Half of the band that closes the top of a canopy's gable; it meets its opposite half on the centre line. Datum: the eave corner of the arch, 1,494.7 mm from that line. The roof cloth's inner face runs 27 mm outside the arch's centre lines: upright at the side, down to 205 mm below the datum, then round a 181 mm radius, up at 30 degrees, and round a 198 mm radius at the ridge. The band is joined to it all along. A 5 mm rope along the lower edge is pulled tight to draw the band in, and leaves it 80 mm inside the datum for a hook on the leg. The cloth is cut on a 3 x 1.5 m table and hangs in wind and rain. Yearly need: 120,000.

The rim must be joined to the roof without a row of holes, so I use coated polyethylene weave, 0.25 mm thick, with hot-air seams. A band in one piece would be over 3.04 m wide, more than the table takes. Each half runs 10 mm past the centre line, which gives a 20 mm lap.

A 20 mm allowance folds in under the roof along the whole rim. Flat cloth can't turn round a curve, so the allowance is notched every 10 degrees there, and the notches close as the tabs fold.

The lower edge rises at 30 degrees, parallel to the roof, from the skirt's edge to 673 mm above the datum. That leaves the gable open for the car.

The hem is a 5.5 mm sleeve, so the 5 mm rope can slide as it is tightened. It is closed by a 20 mm weld back onto the band, and stops 80 mm inside the datum so that the rope can turn down to its hook.

CAD program (CadQuery, mm):

```python
"""Right band. The origin is on the gable's centre line, level with the eave corner, which stands at x = HALF_SPAN; z points out of the canopy."""

from math import cos, radians, sin, sqrt, tan
import cadquery as cq

TUBE_D = 50.8
TUBE_WALL = 0.9
SWAGED_L = 1022
RAFTER_L = 610
SPIGOT_D, SPIGOT_L, SHOULDER_L = 48.15, 65, 8  # the swage and the shoulder that stops it
SOCKET_D = 53.975
SOCKET_WALL = 1.2
PITCH = 30  # at this pitch the eaves and the ridge take the same elbow
BEND = 2 * PITCH
BEND_R = 170
SKIRT = 205  # from the eave corner down to the edge
CLOTH, SEAM, FOLD_R = 0.25, 20, 1
HEM_R = CLOTH  # hems are welded flat; they are drawn a little open, as folded
SNIP_STEP, SNIP_W = 10, 0.3  # a band's seam allowance is notched round the curves: degrees apart, width at the root
LAP_RISE = 0.1  # a welded lap is rolled nearly flat: its plies are drawn sunk into each other
CORD_D = 4
SLEEVE_R, SLEEVE_TURN, SLEEVE_END = 2.75, 30, 80  # the hem round the rope, which ends this far from the leg's axis
TUBE_R, SOCKET_R = TUBE_D / 2, SOCKET_D / 2
TUBE_BORE, SOCKET_BORE = TUBE_D - 2 * TUBE_WALL, SOCKET_D - 2 * SOCKET_WALL
COS = cos(radians(PITCH))
TAN = tan(radians(PITCH))
CROWN = 1 / COS - 1  # from a corner to the middle of its bend, for a radius of 1
LAP = SPIGOT_L + SHOULDER_L * (TUBE_BORE - SPIGOT_D) / (TUBE_D - SPIGOT_D)  # a mouth meets the shoulder
SHIFT = (SOCKET_BORE - TUBE_D) / 2  # toward the inside of the bend
SEAT = BEND_R * TAN - sqrt((BEND_R + SOCKET_BORE / 2) ** 2 - (BEND_R + TUBE_R - SHIFT) ** 2)  # from the corner to its end
RAIL_DROP = BEND_R * CROWN  # from the corner to the rail
SLOPE = SWAGED_L + RAFTER_L - LAP + 2 * SEAT
HALF_SPAN = SLOPE * COS
RIDGE_R = BEND_R + SOCKET_R + LAP_RISE / (1 - COS)  # the roof lies on the ridge elbows
EAVE_R = (SOCKET_R / COS + RAIL_DROP - TUBE_R - CORD_D) / CROWN  # and on the cords round the eave rails
BAND_INSET = FOLD_R + CLOTH
BAND_PEAK = (HALF_SPAN + SOCKET_R - BAND_INSET) * TAN - SKIRT  # of the band's lower edge, above the eave corner
SLEEVE_L = (HALF_SPAN - SLEEVE_END) / COS - SEAM
SLEEVE_SLANT = ((2 * SLEEVE_R + CLOTH) * cos(radians(SLEEVE_TURN)) - CLOTH - HEM_R) / sin(radians(SLEEVE_TURN))  # back to the band


def polar(centre, radius, angle):
    return centre[0] + radius * cos(radians(angle)), centre[1] + radius * sin(radians(angle))


def edge_plane(middle, along):
    """Across an edge of the band, with x out of the cloth and y up."""
    return cq.Plane(origin=middle, xDir=(along.y, -along.x, 0), normal=along * -1)


def band_rim():
    """Where half a gable band meets the roof, from the skirt's edge to the peak, with the eave corner at y = 0."""
    x, y = HALF_SPAN + SOCKET_R - BAND_INSET, (SOCKET_R - BAND_INSET) * TAN
    eave_r, ridge_r = EAVE_R - BAND_INSET, RIDGE_R - BAND_INSET
    curves = ((x - eave_r, y - eave_r * TAN), eave_r, 0, BEND), ((0, y + x * TAN - ridge_r / COS), ridge_r, BEND, 90)
    return [(x, -SKIRT), *[polar(centre, radius, angle)
                           for centre, radius, start, end in curves for angle in range(start, end + 1, SNIP_STEP)]]


def band_outline():
    rim, lap = band_rim(), SEAM / 2  # the halves lap at the peak
    top = rim[-1][0] - lap, rim[-1][1] - lap * tan(radians(SNIP_STEP / 2))
    return cq.Workplane("XY").polyline([*rim, top, (-lap, BAND_PEAK - lap * TAN), (0, BAND_PEAK)]).close()


def band_seams():
    """Each stretch of the rim as a plane across its middle, x outward, and its length."""
    rim = [cq.Vector(*point) for point in band_rim()]
    return [(edge_plane((a + b) * 0.5, b - a), (b - a).Length - SNIP_W) for a, b in zip(rim, rim[1:])]


def band_hem():
    """On the band's lower edge, at the middle of its hem, with x out of the cloth."""
    along = cq.Vector(*polar((0, 0), 1, -PITCH))
    return edge_plane(cq.Vector(0, BAND_PEAK) + along * (SEAM + SLEEVE_L / 2), along)


band = band_outline().extrude(CLOTH)

# The seam allowance is folded in under the roof all along the rim; round the curves its notches close as it turns.
# The welder eases each tab to the curve; here they are straight
bend = (0, -FOLD_R)
for plane, length in band_seams():
    tab = (
        cq.Workplane(plane)
        .moveTo(0, CLOTH)
        .threePointArc(polar(bend, FOLD_R + CLOTH, 45), (FOLD_R + CLOTH, -FOLD_R))
        .lineTo(FOLD_R + CLOTH, -SEAM)
        .lineTo(FOLD_R, -SEAM)
        .lineTo(FOLD_R, -FOLD_R)
        .threePointArc(polar(bend, FOLD_R, 45), (0, 0))
        .close()
        .extrude(length / 2, both=True)
    )
    band = band.union(tab)

# The hem wraps the rope and is welded back onto the band
outer = SLEEVE_R + CLOTH
turn_end = -90 - SLEEVE_TURN
turn_mid = (90 + turn_end) / 2
back_start = 90 - SLEEVE_TURN
back_mid = (90 + back_start) / 2
turn = (0, -SLEEVE_R)
back = polar(polar(turn, SLEEVE_R + outer, turn_end), SLEEVE_SLANT, 180 - SLEEVE_TURN)
hem = (
    cq.Workplane(band_hem())
    .moveTo(0, CLOTH)
    .threePointArc(polar(turn, outer, turn_mid), polar(turn, outer, turn_end))
    .lineTo(*polar(back, SLEEVE_R, back_start))
    .threePointArc(polar(back, SLEEVE_R, back_mid), polar(back, SLEEVE_R, 90))
    .line(-SEAM, 0)
    .line(0, CLOTH)
    .line(SEAM, 0)
    .threePointArc(polar(back, outer, back_mid), polar(back, outer, back_start))
    .lineTo(*polar(turn, SLEEVE_R, turn_end))
    .threePointArc(polar(turn, SLEEVE_R, turn_mid), (0, 0))
    .close()
    .extrude(SLEEVE_L / 2, both=True)
)

result = band.union(hem)
```
